Water must not creep under the cabinet that stands on the robot's deck. Design the seal between them, to IP55.

Measured from the cabinet's middle, the underside of its floor is flat out to 189 mm across and 398 mm lengthwise; beyond that the sheet bends up or ends. The floor has a large opening that reaches up to 155 mm from the middle across and 344 mm lengthwise.

Twelve screws hold the cabinet. Each passes a steel ring of 15 mm diameter that keeps floor and deck 2 mm apart. The rings stand at 0 and ±135 mm across, ±378 mm lengthwise, and at ±170 mm across, 0 and ±200 mm lengthwise. The screws come up from the dry hull, so their holes should lie on the dry side of the seal.

The cabinet is seldom taken off. 30 a year.

The rings fix the gap at 2 mm, so the seal's thickness sets its squeeze. I take closed-cell foam of 3 mm, pressed by a third: enough to follow uneven sheet, without the screws having to judge it.

To keep every screw hole on the dry side, the seal runs outside the rings. It is one unbroken frame, 378 × 796 mm outside, which uses the flat floor right to its edge and stays off the bend. A width of 10 mm leaves 1.5 mm to the rings along the sides and 2.5 mm at the ends, so no ring pinches the foam and holds the cabinet up.

The frame is cut whole from sheet, with no butt joints that could leak, and has corner radii of 4 mm.

The model, in build123d:

```python
"""Lower base gasket."""

from collections import namedtuple
from build123d import *

CUT = Mode.SUBTRACT
DECK_Z = 360
Cabinet = namedtuple("Cabinet", "length z opening window_y window_w bolt_y ledge")      # the floor's bolts and its ledge inside them
CAB_W = 384
CAB_T = 1.5
LOWER = Cabinet(800, DECK_Z, 370, 192, 252, 378, 34)
BASE_SEAL_T = 3
BASE_SEAL_W = 10
w = CAB_W - 4 * CAB_T
h = LOWER.length - 4
width = BASE_SEAL_W
t = BASE_SEAL_T

with BuildPart() as part:
    with BuildSketch():
        RectangleRounded(w, h, 4)
        RectangleRounded(w - 2 * width, h - 2 * width, 4, mode=CUT)
    extrude(amount=t)

result = part.part
```
